A 0.4 kg film camera sits on this piece in a drone's tilting cradle, and is pulled down onto it by its tripod screw. The datum is a point under the middle of the camera's depth; x runs across, y aft.

- Camera: base 118 x 32 mm, centred at x = -21, y = 0, on a 2 mm rubber pad.
- Tripod screw: 1/4-20 UNC, from below, at x = 4, y = -7 mm, adjustable 2 mm fore and aft. Its head is 11 mm across.
- Cradle tube, below: two clamps at x = -72 and 26 mm, with M2.5 screws at y = -2.5 and 14.5 mm. Their 1.4 mm heads may stand up into holes in the pad.
- Load: the camera in any tilt from 30° up to straight down, up to 3 g, so 12 N.
- Room: x from -83 to 50 mm, between the cradle's hangers; y no further forward than -25 mm.
- 20 a year.

The camera needs a flat seat with few holes, so I use 1.5 mm 6061-T6 sheet, cut by laser, tumbled and anodised.

The seat is 114 x 36 mm, slightly narrower than the body. It reaches 4 mm further aft, because the tube clamps sit behind the camera's middle and their rear screws need metal round them.

A 6.6 mm slot with 4 mm of travel takes the tripod screw, so the camera can move 2 mm each way for balance. Its 11 mm head bears well on both sides of the slot.

A 56 x 16 mm window saves 3 g. It is also the weakest place, with 20 mm of sheet left. Taking all 12 N in the middle of the 98 mm between clamps gives 12 x 98 / 4 / (20 x 1.5² / 6) = 39 MPa, far below yield, even without the help of the camera's stiff body.

The model, in build123d:

```python
"""Camera plate."""

from collections import namedtuple
from build123d import *

PLATE = 1.5  # aluminium sheet
M25_CLEAR = 2.9
Clamp = namedtuple("Clamp", "bore width height pitch hole")
SMALL = Clamp(12, 22, 16, 17, 2.7)
PLATE_CORNER = 3
CRADLE_CLAMPS, CRADLE_Y, TRIPOD_TRIM = (-72, 26), 6, 2  # the cradle tube lies aft of the camera's middle
CAMERA = (118, 32, 58)
CAMERA_X = -21
LENS_X = 4
TRIPOD_Y = -7
TRIPOD_CLEAR = 6.6
CONVERTER = (56, 60, 22)
CONVERTER_AT = (-35, 6)


def clamp_holes(clamp, places, across="x"):
    """The two screw holes of each clamp along a tube."""
    pairs = [(side * clamp.pitch / 2, at) for at in places for side in (-1, 1)]
    return pairs if across == "x" else [(b, a) for a, b in pairs]


def drill(places, diameter):
    """Through holes in the sketch that is being drawn."""
    with Locations(*places):
        Circle(diameter / 2, mode=Mode.SUBTRACT)


CRADLE_HOLES = [(x, y + CRADLE_Y) for x, y in clamp_holes(SMALL, CRADLE_CLAMPS, "y")]
thickness = PLATE
screw_holes = M25_CLEAR

with BuildPart() as plate:
    with BuildSketch():
        with Locations((CAMERA_X, 2)):
            RectangleRounded(CAMERA[0] - 4, CAMERA[1] + 4, PLATE_CORNER)
        drill(CRADLE_HOLES, screw_holes)
        with Locations((LENS_X, TRIPOD_Y)):
            SlotCenterToCenter(2 * TRIPOD_TRIM, TRIPOD_CLEAR, rotation=90, mode=Mode.SUBTRACT)
        with Locations((CONVERTER_AT[0], 2)):
            SlotOverall(CONVERTER[0], CAMERA[1] / 2, mode=Mode.SUBTRACT)
    extrude(amount=thickness)

result = plate.part
```
